This plate carries an upright planetary drive on a track carriage. Datum: the carriage's seat face at the pinion's axis, z up; angles run anticlockwise from forward, with the rack at 270°.

- Seat: 196 mm bore, open towards 130°; seven M10 threads at radius 130, every 30° from 220° to 40°; a 10 mm dowel at −5°, same radius.
- The pinion must shift 0.5 mm to or from the rack, then lock.
- Shaft: two tapered bearings 50 × 80 × 20, at z = −46 to −26 and −16 to 4; a 60 × 80 × 8 seal below them. They are greased from outside. The pinion's teeth start at z = −59.
- A 148 mm carrier turns at z = 7 to 25.
- The ring gear sits at z = 23, with a 198 mm recess 3 deep, twelve M8 screws at radius 107 and two 8 mm dowels at 15° and 195°.
- Tooth forces at z = −79: 9.5 kN along the track, 3.7 kN from the rack, 3.4 kN axial.
- Coolant mist; 200 a year.

The mesh setting shapes the plate. It swings on the dowel, which lies 130 mm ahead of the pinion, so the pinion moves almost straight to or from the rack. The M10 screws pass through 12 mm holes. The farthest is 240 mm from the dowel, and its 1 mm of clearance gives the pinion 0.54 mm each way. The 174 mm spigot hangs in the 196 mm bore with 11 mm all round, so it never limits the swing.

Below it a nose of 108 mm diameter holds the lower bearing and the seal, with 14 mm of wall against the tooth forces. It ends 3 mm above the pinion's teeth. The upper bearing sits mostly inside the spigot. A shoulder between the bearings takes axial force both ways. A 4 mm grease passage enters under the lower bearing's cup.

Above, a 154 mm well clears the carrier by 3 mm, and a ground pilot centres the ring gear.

Sand-cast iron gives flange, nose and well with little to cut away. The pilot is ground true to the bearing seats.

The model, in CadQuery:

```python
"""Drive plate."""

import math
import cadquery as cq

PITCH = {5: 0.8, 6: 1, 8: 1.25, 10: 1.5, 12: 1.75, 14: 2, 16: 2, 20: 2.5, 24: 3, 33: 2}  # ISO 261; M33 is fine
LEAD = 0.5  # lead-in of tapped and reamed holes
RUN_OUT = 2.5  # pitches drilled beyond a blind thread
DOWEL_GRIP = 0.02  # the piece that holds a dowel is reamed so much under size


def polar(r, angle, centre=(0, 0)):
    return centre[0] + r * math.cos(math.radians(angle)), centre[1] + r * math.sin(math.radians(angle))


SEAT_OPENS = 130
SEAT_BOLT_R, SEAT_BOLTS = 130, tuple(SEAT_OPENS + 90 + 30 * k for k in range(7))
PIVOT_ANGLE = -5  # dowel that the drive swings on to set the mesh
FLANGE_D, FLANGE_T, REDUCER_D, REGISTER_D, REGISTER_H, FIT = 284, 18, 236, 198, 3, 0.04
PILOT_D = REGISTER_D - FIT
DRIVE_PLATE_H = 23
TIE_R, TIE_COUNT, STACK_DOWEL_ANGLE = 107, 12, 15
NIPPLE_Z = -44
BEARING_D = 80
BEARING_W = 20
BEARING_Z = (-46, -16)
CUP_SEAT = BEARING_D - 0.04
NOSE_D = 108
NOSE_L = 56
SPIGOT_D = 174
SPIGOT_L = 14
WELL_D = 154
GEAR_Z = DRIVE_PLATE_H + REGISTER_H
DRIVE_PLATE_SECTION = [
    (CUP_SEAT, -NOSE_L, 1), (NOSE_D, -NOSE_L, 1), (NOSE_D, -SPIGOT_L, 2), (SPIGOT_D, -SPIGOT_L, 1), (SPIGOT_D, 0), (FLANGE_D, 0, 1),
    (FLANGE_D, FLANGE_T, 1), (REDUCER_D, FLANGE_T), (REDUCER_D, DRIVE_PLATE_H, 1), (PILOT_D, DRIVE_PLATE_H),
    (PILOT_D, GEAR_Z - 0.5, 0.5), (WELL_D, GEAR_Z - 0.5, 1), (WELL_D, BEARING_Z[1] + BEARING_W), (CUP_SEAT, BEARING_Z[1] + BEARING_W, 1),
    (CUP_SEAT, BEARING_Z[1]), (BEARING_D - 8, BEARING_Z[1]), (BEARING_D - 8, BEARING_Z[0] + BEARING_W), (CUP_SEAT, BEARING_Z[0] + BEARING_W)]


def chamfered(section):
    """The corners (radius, z) of a turned section with its chamfers."""
    points, result = [cq.Vector(c[0] / 2, c[1]) for c in section], []
    for k, (corner, p) in enumerate(zip(section, points)):
        ends = [p + (q - p).normalized() * corner[2] for q in (points[k - 1], points[(k + 1) % len(points)])] if len(corner) > 2 else [p]
        result += [(e.x, e.y) for e in ends]
    return result


def turned(section):
    return cq.Workplane("XZ").polyline(chamfered(section)).close().revolve(360, (0, 0), (0, 1))


def point_length(d, angle=118):
    return d / 2 / math.tan(math.radians(angle / 2))


flange_top = cq.Workplane("XY", origin=(0, 0, FLANGE_T))
plate_top = cq.Workplane("XY", origin=(0, 0, DRIVE_PLATE_H))
nipple_plane = cq.Plane(
    origin=(*polar(NOSE_D / 2, SEAT_OPENS), NIPPLE_Z), xDir=(0, 0, 1), normal=(*polar(1, SEAT_OPENS), 0))

plate = turned(DRIVE_PLATE_SECTION)

# seat screws
plate = plate.copyWorkplane(flange_top).pushPoints([polar(SEAT_BOLT_R, a) for a in SEAT_BOLTS]).hole(12)

# pivot
plate = plate.copyWorkplane(flange_top).pushPoints([polar(SEAT_BOLT_R, PIVOT_ANGLE)]).cskHole(10, 10 + 2 * LEAD, 90)

# tie screws
plate = plate.copyWorkplane(plate_top).polarArray(TIE_R, 0, 360, TIE_COUNT).cskHole(8, 8 + 2 * LEAD, 90)

# stack dowels
dowel_d, dowel_depth, dowel_drill = 8 - DOWEL_GRIP, 12, 8 - 0.2
dowel_hole = turned([
    (0, 0), (dowel_d + 2 * LEAD, 0), (dowel_d, -LEAD), (dowel_d, -dowel_depth),
    (dowel_drill, -dowel_depth), (0, -dowel_depth - point_length(dowel_drill))])
for angle in (STACK_DOWEL_ANGLE, STACK_DOWEL_ANGLE + 180):
    plate = plate.cut(dowel_hole.translate((*polar(TIE_R, angle), DRIVE_PLATE_H)))

# grease inlet and drain
tap_drill, tap_depth = round(8 - PITCH[8], 1), 8 + RUN_OUT * PITCH[8]
nipple_hole = turned([
    (0, 0), (8, 0), (8, -8), (tap_drill, -8), (tap_drill, -tap_depth), (0, -tap_depth - point_length(tap_drill))])
plate = plate.cut(cq.Workplane(obj=nipple_hole.val().moved(cq.Location(nipple_plane))))

# grease passage
plate = plate.copyWorkplane(cq.Workplane(nipple_plane)).pushPoints([(0, 0)]).hole(4, (NOSE_D - BEARING_D) / 2 + 1)

result = plate
```
